This bracket takes the pull of the screw that clamps our plug-in switch to a busway rail. It sits on the outside of the case's 1.5 mm end wall, and is projection welded to it.

Datum: the wall's outer face is x = 0, with outward negative; the clamp's centre line is y = 0; the back of the case is z = 0, with the duct on the negative side. An M6 screw stands along z at x = −19. Its washer bears at z = 83, and the screw rocks by about 3 degrees. It lifts a hook plate 28 mm wide that slides at x = −5.3 to −10.3; the hook's tapped ear rises to z = 75. The hook pulls the rail's lip up to z = −6, where this bracket must meet it. The lip starts 7 to 10 mm to the +y side and is 9 mm wide from there. A rivet with a 6 mm tail passes through bracket and wall at y = 0, z = 14.

Screw pull is 1 kN. Indoor use, 4,000 a year.

The screw pushes down on the top while the rail pushes up from below, so I run one plate straight between them. The thin wall then takes only the tipping moment. It is 5 mm S355, laser cut and bent, 28 mm wide, with its lower end at z = −6 as the rail's stop.

The top is bent outward to x = −32 and carries the washer. Its underside at z = 78 clears the hook's ear by 3 mm. The screw is 16.5 mm from the middle of the upright, which bends it by 16.5 N m. If all of that reached the section beside the rivet hole, 21.8 x 5²/6 = 91 mm³, it would be 182 MPa, plus 9 MPa of compression.

The screw hole is 7 mm, so that the screw can rock. The rivet hole is 6.2 mm. A wing 26 mm high is turned outward on the +y side, 5 mm clear of the hook's edge.

CAD program (OpenSCAD, mm):

```openscad
// Clamp bracket.

$fn = 96;

THICK = 5;
M6_HOLE = 6.6;
CLAMP_X = -19;
CLAMP_Z = 83;
CLAMP_WIDTH = 28;
RAIL_FRONT = -6;
CLAMP_PIN_Z = 14;
PLAY = 0.2;
CLAMP_RIVET_TAIL = 6;

half = CLAMP_WIDTH / 2;
guide = 26;
eps = 0.01;

function arc(r, from, to, centre = [0, 0], steps = 24) =
    [for (i = [0 : steps]) let (a = from + (to - from) * i / steps) centre + r * [cos(a), sin(a)]];

// A square bend of inside radius t and its leg, with the outside corner on the x axis.
// The leg rises along y to height, its outer face at z = 0; r rounds its far corners.
module flange(width, t, height, r) {
    // the bend, run a little into the flats at both ends
    translate([0, 2 * t, -2 * t])
        rotate([90, 0, -90])
            linear_extrude(width, center = true)
                polygon(concat(
                    arc(2 * t, 0, 90),
                    [[-eps, 2 * t], [-eps, t]],
                    arc(t, 90, 0),
                    [[t, -eps], [2 * t, -eps]]
                ));

    // the leg
    translate([0, 0, -t])
        linear_extrude(t)
            polygon(concat(
                [[-width / 2, 2 * t], [width / 2, 2 * t]],
                arc(r, 0, 90, [width / 2 - r, height - r]),
                arc(r, 90, 180, [r - width / 2, height - r])
            ));
}

module clamp_ear(x, z, reach, d) {
    difference() {
        translate([x, 0, z])
            rotate([0, 0, 90])
                flange(CLAMP_WIDTH, THICK, reach, half - 1);
        translate([CLAMP_X, 0, z - THICK - eps])
            cylinder(d = d, h = THICK + 2 * eps);
    }
}

module bracket() {
    difference() {
        union() {
            translate([-THICK, -half, RAIL_FRONT])
                cube([THICK, CLAMP_WIDTH, CLAMP_Z - 2 * THICK - RAIL_FRONT]);
            clamp_ear(0, CLAMP_Z, 32, M6_HOLE + 0.4);  // the screw rocks in it
            translate([0, half + 2 * THICK, 2 + guide / 2])
                rotate([0, 90, 90])
                    flange(guide, THICK, 23, THICK);
        }
        translate([-THICK - eps, 0, CLAMP_PIN_Z])
            rotate([90, 0, 90])
                cylinder(d = CLAMP_RIVET_TAIL + PLAY, h = THICK + 2 * eps);
    }
}

bracket();
```
